We need the floor of a small quadcopter's body, 2,000 a year. It clamps four arms from above and carries the electronics. Datum: hub centre, +y to the tail.

- Arms below at 45°, M3 bolts from above at (±33.6, ±33.6); each arm brings a bending moment of 2.7 N m.
- Posts for M3 screws at (±13.5, ±30), (±13, -66.5) and (±11.5, 82.5). Soft sleeves stand round the last two pairs, 8.2 mm across in front and 9.8 mm at the rear.
- Flight boards about the centre: M3 on 30.5 and 20 mm squares, and M3 at (±16, 0).
- Video transmitter about (0, 56): M3 on a 30.5 mm square or M2 on 20 mm, with cable ties up to 3 mm wide.
- Propeller discs of 101.6 mm radius turn about (±128.3, ±128.3); stay 15 mm away in plan.
- The posts bring down 65 N for seconds at a time.
- First lot: bench use beside bare live joints, no flight.

One flat piece can hold every pattern, so I rout it from 2 mm phenolic laminate, which insulates the live boards. The posts' load at full throttle gives an estimated 40 MPa; the arms' moment isn't worked out, so the plate is still to be tested; the sheet bears about 50 MPa lastingly. Flying frames should have carbon-epoxy of the same thickness.

An X over the arm roots carries a nose and a tail, 161 mm long in all. Round ears support the sleeves fully. The tail is 36 mm wide and stays 17.4 mm from the discs.

At that width the transmitter's outer holes would have only 1.15 mm of edge. Lobes of 4.2 mm radius round them raise this to 2.6 mm, and 3 mm blends soften their corners. Four slots of 3.6 x 14 mm take the cable ties.

Only the arm bolts' holes have a lead-in; posts stand on plain holes, which leave their seats whole.

The model, in CadQuery:

```python
"""Middle plate. The floor of all three bays: camera, boards and video transmitter."""

from math import acos, atan2, cos, radians, sin, sqrt
import cadquery as cq

PLATE_T = 2
M3_HOLE = 3.2
M2_HOLE = 2.2
LEAD_IN = 0.3  # chamfer of a screw hole; none where a standoff or nut seats
INSIDE_R = 1.3  # smallest inside corner, a little over the radius of the 2 mm cutter
ARM_ANGLE = 45
BOLT_R = 47.5  # outer arm bolt, along the arm
CENTRE_POST = (13.5, 30)
FRONT_POST = (13, -66.5)
REAR_POST = (11.5, 82.5)
STACK_LARGE = 30.5  # flight controller and video transmitter pattern 30.5 x 30.5, M3
STACK_SMALL = 20  # pattern 20 x 20: M3 in the centre bay, M2 in the rear bay
SIDE_HOLE_X = 16
END_WAIST_R = 59  # curve between the two front or the two rear arms
SIDE_WAIST_R = 30.5  # curve between a front and a rear arm
LOBE_END = 52.5  # along the arm
LOBE_R = 1
SLOT_L = 32
MIDDLE_SLOT_W = 12
SLOT_R = 2
SHANK_HALF = 6.5
SHOULDER_HALF = 8  # the shank is wider on its outer side near the root
NOSE_HALF, NOSE_Y, NOSE_EAR_R = 17.5, -71.5, 4.5
NOSE_NOTCH_Y, NOSE_NOTCH_R = -62, 8.5
TAIL_HALF, TAIL_Y, TAIL_EAR_R = 18, 89.5, 7
TAIL_NOTCH_Y, TAIL_NOTCH_R = 84.5, 6
REAR_BAY_Y = 56
BAY_LOBE_R, BAY_LOBE_BLEND = 4.2, 3
TIE_SLOT_L, TIE_SLOT_W = 14, 3.6
TIE_SLOT_AT = (4.3, 9)  # from the middle of the rear bay
C45 = cos(radians(ARM_ANGLE))


def on_arm(along, across=0.0):
    """A point of the arm that lies between +x and +y, in the frame's x and y."""
    return ((along - across) * C45, (along + across) * C45)


def both_sides(x, y):
    return [(x, y), (-x, y)]


def four_corners(x, y):
    return [(x, y), (-x, y), (-x, -y), (x, -y)]


def square(side, y=0.0):
    return [(a, b + y) for a, b in four_corners(side / 2, side / 2)]


BOLTS = four_corners(*on_arm(BOLT_R))
CENTRE_POSTS = four_corners(*CENTRE_POST)
END_POSTS = both_sides(*FRONT_POST) + both_sides(*REAR_POST)
STACK_HOLES = square(STACK_LARGE) + square(STACK_SMALL) + both_sides(SIDE_HOLE_X, 0)
REAR_BAY_LARGE, REAR_BAY_SMALL = square(STACK_LARGE, REAR_BAY_Y), square(STACK_SMALL, REAR_BAY_Y)
TIE_SLOTS = [(x, y + REAR_BAY_Y) for x, y in four_corners(*TIE_SLOT_AT)]
END_WAIST_Y = (END_WAIST_R + SHANK_HALF) / C45  # centres of the waist curves


def near(body, points):
    """The upright edge nearest to each point."""
    edges = body.edges("|Z").vals()
    return body.newObject(
        [min(edges, key=lambda e: (e.Center() - cq.Vector(x, y, PLATE_T / 2)).Length) for x, y in points]
    )


def cross_plate():
    """The X with curved waists and four square-ended lobes."""
    crotch, far = SHOULDER_HALF / C45, 2 * LOBE_END
    cross = (
        cq.Workplane("XY")
        .polygon(4, 2 * LOBE_END / C45)
        .extrude(PLATE_T)
        .pushPoints([(0, END_WAIST_Y), (0, -END_WAIST_Y)])
        .circle(END_WAIST_R)
        .cutBlind(PLATE_T)
    )
    for side in (1, -1):
        flanks = [(side * crotch, 0), (side * (crotch + far), -far), (side * (crotch + far), far)]
        cross = cross.polyline(flanks).close().cutBlind(PLATE_T)
    cross = cross.edges("|Z").filter(lambda e: e.Center().Length < LOBE_END).fillet(SIDE_WAIST_R)
    return cross.edges("|Z").filter(lambda e: e.Center().Length > LOBE_END).fillet(LOBE_R)


def end_plate(half, end_y, ear_r, notch_y, notch_r):
    """A plate from the middle of the frame to one end: two round ears with a round notch between them."""
    way = 1 if end_y > 0 else -1
    notch, ear = cq.Vector(0, notch_y + way * notch_r), cq.Vector(half - ear_r, end_y - way * ear_r)
    span = ear - notch
    lean = acos((ear_r + notch_r) / span.Length)  # a straight flank touches both ear and notch
    angle = atan2(span.y, span.x) - way * lean
    normal = cq.Vector(cos(angle), sin(angle))
    on_notch, on_ear = notch + normal * notch_r, ear - normal * ear_r
    return (
        cq.Workplane("XY")
        .moveTo(0, 0)
        .lineTo(half, 0)
        .lineTo(half, ear.y)
        .threePointArc((ear.x, end_y), (on_ear.x, on_ear.y))
        .lineTo(on_notch.x, on_notch.y)
        .tangentArcPoint((0, notch_y), relative=False)
        .mirrorY()
        .extrude(PLATE_T)
    )


plate = (
    cross_plate()
    .union(end_plate(NOSE_HALF, NOSE_Y, NOSE_EAR_R, NOSE_NOTCH_Y, NOSE_NOTCH_R))
    .union(end_plate(TAIL_HALF, TAIL_Y, TAIL_EAR_R, TAIL_NOTCH_Y, TAIL_NOTCH_R))
)
bay_lobes = cq.Workplane("XY").pushPoints(REAR_BAY_LARGE).circle(BAY_LOBE_R).extrude(PLATE_T)
bay_front = (  # the front pair of lobes runs into the cross
    cq.Workplane("XY")
    .center(0, REAR_BAY_Y - STACK_LARGE / 2 - BAY_LOBE_R)
    .rect(STACK_LARGE + 2 * BAY_LOBE_R, 2 * BAY_LOBE_R)
    .extrude(PLATE_T)
)
plate = plate.union(bay_lobes).union(bay_front)

blends = [(x, y + BAY_LOBE_R) for x, y in REAR_BAY_LARGE] + [(x, y - BAY_LOBE_R) for x, y in REAR_BAY_LARGE[:2]]
plate = near(plate, blends).fillet(BAY_LOBE_BLEND)
waist = END_WAIST_Y - sqrt(END_WAIST_R**2 - TAIL_HALF**2)
plate = near(plate, four_corners(TAIL_HALF, waist)).fillet(INSIDE_R)

middle_slot = cq.Workplane("XY").rect(MIDDLE_SLOT_W, SLOT_L).extrude(PLATE_T).edges("|Z").fillet(SLOT_R)
tie_slots = (
    cq.Workplane("XY")
    .pushPoints(TIE_SLOTS)
    .rect(TIE_SLOT_W, TIE_SLOT_L)
    .extrude(PLATE_T)
    .edges("|Z")
    .fillet(INSIDE_R)
)
plate = plate.cut(middle_slot).cut(tie_slots)

result = (
    plate.faces(">Z")
    .workplane(origin=(0, 0, PLATE_T))
    .pushPoints(STACK_HOLES + REAR_BAY_LARGE + CENTRE_POSTS + END_POSTS)
    .hole(M3_HOLE)
    .pushPoints(REAR_BAY_SMALL)
    .hole(M2_HOLE)
    .pushPoints(BOLTS)
    .cskHole(M3_HOLE, M3_HOLE + 2 * LEAD_IN, 90)
)
```
